We want all the control electrics of a carrier wired on the bench, then dropped into their box in one go. Please design the plate for it; 200 a year.

The box is T-shaped inside: 687 mm wide up to 146 mm forward of the rear wall's outer face, then 393 mm wide up to 398 mm. At the top of every wall but the front one, a flange turns in to 20 mm from the wall's outer face. Six M4 posts stand 6.5 mm above its floor, at x ±282, 77 mm forward, and x ±146, 177 and 358 mm forward.

M4 screw spacings: control fuse 66, contactor 76, fuse block 100, precharge resistor 48, converter 90, receiver 86, brake chopper 86, panel plug 96. The controller board has six M3 holes, at x ±75, y ±35 and x 0, y ±22.

Battery leads enter through the rear wall; the operating panel is above the front. Converter and chopper give off heat. The box walls' bonding leads end on this plate. The box floor can get wet.

Heat and bonding settle the material: 3 mm aluminium 5052, left bare. It spreads the warmth of the converter and chopper, and the bonding leads find clean metal.

A flat laser-cut T follows the box. It is 600 mm wide at the back and 320 mm in the nose, 350 mm long, and at least 20 mm clear of every wall. It passes the flanges at the rear wall and at the step with 2 mm to spare, so it drops in wired, if held level and square. All corners have 5 mm radii.

The contactor and fuse block sit side by side at the back, near the battery leads. The receiver and controller board go in the nose, with the panel plug at the front edge under the panel.

Sixteen 5.4 mm holes take M4 clinch nuts, so the units are screwed from above. The nuts stand 2 mm below the plate and stay 4.5 mm off the wet floor. Six 4.2 mm holes hold the board's standoffs, and six 4.5 mm holes fit the posts.

The model, in build123d:

```python
"""Electrical plate. The origin is on its underside, in the plane of the rear wall's outer face; forward is -y.

The y values listed for the plate, posts, units and board are the carrier's, in which that face lies at CONTROL_Y.
"""

from build123d import *

SIDES = (-1, 1)
CLEAR = {3: 3.4, 4: 4.5, 5: 5.5, 6: 6.6, 8: 9, 10: 11}  # clearance holes
CLINCH_HOLE = {4: 5.4, 5: 6.4}
STANDOFF_D = {3: 4.2, 4: 7.1}
CONTROL_Y = -168
MOUNT_T, MOUNT_W, MOUNT_NOSE, MOUNT_Y = 3, 600, 320, (-190, -294, -540)
MOUNT_POSTS = [(s * x, y) for s in SIDES for x, y in ((282, -245), (146, -345), (146, -526))]
UNITS = {"Control fuse": ((-150, -210), (50, 24, 24), (33, 0)),
         "Contactor": ((-150, -268), (56, 46, 62), (38, 0)),
         "Fuse block": ((0, -250), (84, 112, 30), (50, 0)),
         "Precharge resistor": ((-100, -335), (34, 16, 15), (24, 0)),
         "Converter": ((150, -250), (74, 74, 32), (45, 0)),
         "Receiver": ((-100, -430), (50, 70, 22), (0, 43)),
         "Brake chopper": ((240, -242), (50, 70, 25), (0, 43)),
         "Panel plug": ((0, -510), (80, 26, 20), (48, 0))}
BOARD_AT = (45, -430)
BOARD_HOLES = [(x, s * y) for x, y in ((-75, 35), (0, 22), (75, 35)) for s in SIDES]
BOARD_POSTS = [(BOARD_AT[0] + x, BOARD_AT[1] + y) for x, y in BOARD_HOLES]


def symmetric(*half):
    """A whole outline from its right half."""
    return [*half, *((-x, y) for x, y in reversed(half))]


def unit_screws(*units):
    return [(x + s * dx, y + s * dy) for (x, y), _, (dx, dy) in units for s in SIDES]


with BuildPart() as plate:
    back, step, front = MOUNT_Y
    with BuildSketch() as shape:
        with Locations((0, -CONTROL_Y)):
            Polygon(*symmetric((MOUNT_NOSE / 2, front), (MOUNT_NOSE / 2, step), (MOUNT_W / 2, step), (MOUNT_W / 2, back)), align=None)
        fillet(shape.vertices(), 5)
        for d, points in ((CLEAR[4], MOUNT_POSTS), (CLINCH_HOLE[4], unit_screws(*UNITS.values())), (STANDOFF_D[3], BOARD_POSTS)):
            with Locations(*[(x, y - CONTROL_Y) for x, y in points]):
                Circle(d / 2, mode=Mode.SUBTRACT)
    extrude(amount=MOUNT_T)

result = plate.part
```
